Outer side plate of a crawler's upper track, which pitches on a pin at its middle. 12 a year, wet pipe. Positions (y, z) from that pin, in mm.
- Pin: 12 mm, head 14.5 x 2 inside; 1,000 N acts 22 outside the plate.
- Drive shaft (-147.5, 0): seal 24 x 5, bearing 15 x 24 x 5, then a circlip 21.5 across. Cap: M3 (-147.5, ±16).
- Cross shaft (-88.25, 0): bearing 10 x 26 x 8; must be driven out from outside.
- Idler's 12 mm axle (147.5, 0): adjusts -2.5/+3, M5 screw from the plate's end, 6 from its inner face.
- M4 body screws, heads here: y -103, -20, 63, z ±24.9. 4 mm dowels: (-50, 24.9), (50, -24.9), (-56, ±17.5).
- Strip tabs 24 x 1.5 x 2.3: (±82, ±29.25).
- Outside: M6 (±32, 0); M3 (134, ±13), (-111 and -75, -12 and 21).
- Cleats reach 41 from the wheel axes.

The pin decides the thickness. It sticks out of the plate like a bracket and is held only by its press fit. In a 15 mm plate, less 2 mm for the sunk head, 13 mm grips it. The load acts 28.5 mm from the middle of that grip, so the hole's edge sees about 6 x 28,500 / (12 x 13²) + 1,000 / (12 x 13) = 91 MPa, which 304 stainless bears. The pin goes in from inside, and its head stops it from working outward.

The plate is milled from flat bar, with all seats cut from the inner side in one set-up. The drive shaft's seat is 10.2 mm deep, for seal and bearing. Behind it a 22.6 mm hole lets the circlip in and still leaves a shoulder.

A 14 mm hole over the cross shaft lets a drift push it out of its bearing. Body screw heads are sunk 7 mm. The ends are rounded to 35.5 mm, inside the cleats' tips, and the outer edge has a 6 mm chamfer.

The model, in CadQuery:

```python
"""Upper plate. The origin is on the pin's axis, in the middle of the track; x runs outward, and the plate lies from x = 23 to 38."""

import cadquery as cq

PITCH = {3: 0.5, 4: 0.7, 5: 0.8, 6: 1, 8: 1.25, 10: 1.5, 12: 1.5, 16: 1.5, 20: 1.5}  # from M12 on they are fine threads, EN 60423
CLEAR = {3: 3.4, 4: 4.5, 5: 5.5, 6: 6.6, 8: 9, 10: 10.5}
COUNTERBORE = {3: 6.2, 4: 7.6, 5: 9.2, 6: 11}
BEARINGS = {"688": (8, 16, 5), "6000": (10, 26, 8), "6001": (12, 28, 8), "6802": (15, 24, 5), "6804": (20, 32, 7), "6805": (25, 37, 7), "6807": (35, 47, 7), "6902": (15, 28, 7)}  # all 2RS, clearance C3
LEAD_IN = 0.5  # chamfer of seats and shaft ends
DOWEL_GRIP = 0.02
HOUSING = {size: round(outside - (0.015 if size == "6001" else 0.005), 3) for size, (_, outside, _) in BEARINGS.items()}  # K7, and N7 where the outer ring turns
WHEEL_Y = 147.5
SIDE_IN = 23
SIDE_OUT = 38
SIDE_R = 35.5
SIDE_CHAMFER = 6
BODY_Z = 28.5
BELT_STRIP_T = 1.5  # a wheel sinks 1.3 between two cleats, and the strips lie 1.5 under the belt's teeth, so the wheels carry the wall's load
STRIP_TABS = (-82, 82)
STRIP_TAB = (24, 2.3)
TAB_GROOVE = 2.7
SPUR_M = 1.5
GEAR_TEETH = 28
PINION_TEETH = 17
IDLE_Y = -WHEEL_Y + SPUR_M * (GEAR_TEETH + PINION_TEETH) / 2
CROSS_Y = IDLE_Y + SPUR_M * PINION_TEETH
PINION_BACK, PINION_SHIM, SHAFT_SHOULDER = 31.5, 0.5, 5  # from the bevels' apex to the motor's face
MOUNT_Y = CROSS_Y + PINION_BACK + PINION_SHIM + SHAFT_SHOULDER
MOUNT_PINS = 4.75
MOUNT_DOWELS = [(MOUNT_Y - MOUNT_PINS, z) for z in (-17.5, 17.5)]
SEAT_DEPTH = 10.2
HUB_BORE = 22.6
TIE_Z, TIE_SINK = 24.9, 7
TIE_SCREWS = [(y, z) for y in (-103, -20, 63) for z in (-TIE_Z, TIE_Z)]
TIE_DOWELS = [(-50, TIE_Z), (50, -TIE_Z)]
CAP_SCREW_R, TIP_X, TIP_SEAT = 16, 29, WHEEL_Y + 28
UPPER_HATCH_AT = (-93, 4.5)
HATCH_SCREWS = [(u, v) for u in (-18, 18) for v in (-16.5, 16.5)]
OVAL_Y, OVAL_SCREWS = 140, [(-6, -13), (-6, 13)]
HANGER_SCREWS = (-32, -14, 14, 32)
TRUNNION_D = 12
TRUNNION_HEAD = (14.5, 2)
TRUNNION_SEAT = TRUNNION_D - DOWEL_GRIP
STOP_SCREWS = [(y, 0) for y in HANGER_SCREWS[::3]]


def tap(places, m, depth):
    """A blind thread, with the core hole running on under it."""
    return places.cboreHole(m - PITCH[m], m, depth, depth + 2 * PITCH[m])


def hatch_screws(middle):
    return [(middle[0] + u, middle[1] + v) for u, v in HATCH_SCREWS]


def oval_screws():
    return [(OVAL_Y + u, v) for u, v in OVAL_SCREWS]


def side_plate():
    """The plate with all that is cut from its inner face."""
    thick = SIDE_OUT - SIDE_IN
    inside = cq.Workplane("YZ", origin=(SIDE_IN, 0, 0))
    plate = (
        inside.slot2D(2 * (WHEEL_Y + SIDE_R), 2 * SIDE_R)
        .extrude(thick)
        .faces(">X")
        .edges()
        .chamfer(SIDE_CHAMFER)
    )

    # lip seal and bearing
    plate = (
        plate.copyWorkplane(inside)
        .pushPoints([(-WHEEL_Y, 0)])
        .circle(HOUSING["6802"] / 2)
        .cutBlind(SEAT_DEPTH)
        .pushPoints([(CROSS_Y, 0)])
        .circle(HOUSING["6000"] / 2)
        .cutBlind(BEARINGS["6000"][2])
        .faces("<X")
        .edges("%CIRCLE")
        .filter(lambda e: e.IsClosed())
        .chamfer(LEAD_IN)
    )
    plate = (
        plate.copyWorkplane(inside)
        .pushPoints([(-WHEEL_Y, 0)])
        .circle(HUB_BORE / 2)
        .cutBlind(thick)
        .pushPoints([(CROSS_Y, 0)])
        .circle(21 / 2)
        .cutBlind(9)
        .pushPoints(TIE_DOWELS + MOUNT_DOWELS)
        .circle(4.02 / 2)
        .cutBlind(9)
    )

    z = BODY_Z + BELT_STRIP_T + 0.2 - TAB_GROOVE / 2
    plate = (
        plate.copyWorkplane(inside)
        .pushPoints([(y, t * z) for y in STRIP_TABS for t in (-1, 1)])
        .slot2D(STRIP_TAB[0] + TAB_GROOVE, TAB_GROOVE)
        .cutBlind(STRIP_TAB[1] + 0.2)  # for the belt strips' tabs
        .pushPoints([(WHEEL_Y + 0.25, 0)])
        .slot2D(5.5 + 12.1, 12.1)
        .cutBlind(thick)  # the idler's axle slides here
    )

    # Reamed right through the side plate; the pin's head lies sunk in its inner face.
    head, sink = TRUNNION_HEAD
    return (
        plate.copyWorkplane(inside)
        .pushPoints([(0, 0)])
        .circle((head + 0.5) / 2)
        .cutBlind(sink)
        .pushPoints([(0, 0)])
        .circle(TRUNNION_SEAT / 2)
        .cutBlind(thick)
    )


def with_end_holes(plate):
    tip = WHEEL_Y + SIDE_R
    plate = (
        plate.copyWorkplane(cq.Workplane("ZX", origin=(0, tip, 0)))
        .pushPoints([(0, TIP_X)])
        .cboreHole(CLEAR[5], COUNTERBORE[5], tip - TIP_SEAT, SIDE_R - 4)  # tension screw
    )
    plate = (
        plate.copyWorkplane(cq.Workplane("XZ", origin=(0, -tip, 0)))
        .pushPoints([(TIP_X, 0)])
        .hole(COUNTERBORE[5], tip - TIP_SEAT)
    )
    spare = plate.copyWorkplane(cq.Workplane("XZ", origin=(0, -TIP_SEAT, 0)))
    return tap(spare.pushPoints([(TIP_X, 0)]), 5, 10)  # a spare fixing, plugged by a screw


def upper_plate():
    thick = SIDE_OUT - SIDE_IN
    plate = (
        side_plate()
        .copyWorkplane(cq.Workplane("YZ", origin=(SIDE_OUT, 0, 0)))
        .pushPoints(TIE_SCREWS)
        .cboreHole(CLEAR[4], COUNTERBORE[4], TIE_SINK, thick)
    )
    plate = tap(plate.pushPoints([(-WHEEL_Y, s * CAP_SCREW_R) for s in (-1, 1)]), 3, 7)
    plate = tap(plate.pushPoints(STOP_SCREWS), 6, 10)
    plate = plate.pushPoints([(CROSS_Y, 0)]).hole(14, thick)  # to drive the cross shaft out of its bearing
    return tap(plate.pushPoints(oval_screws() + hatch_screws(UPPER_HATCH_AT)), 3, 7)


result = with_end_holes(upper_plate())
```
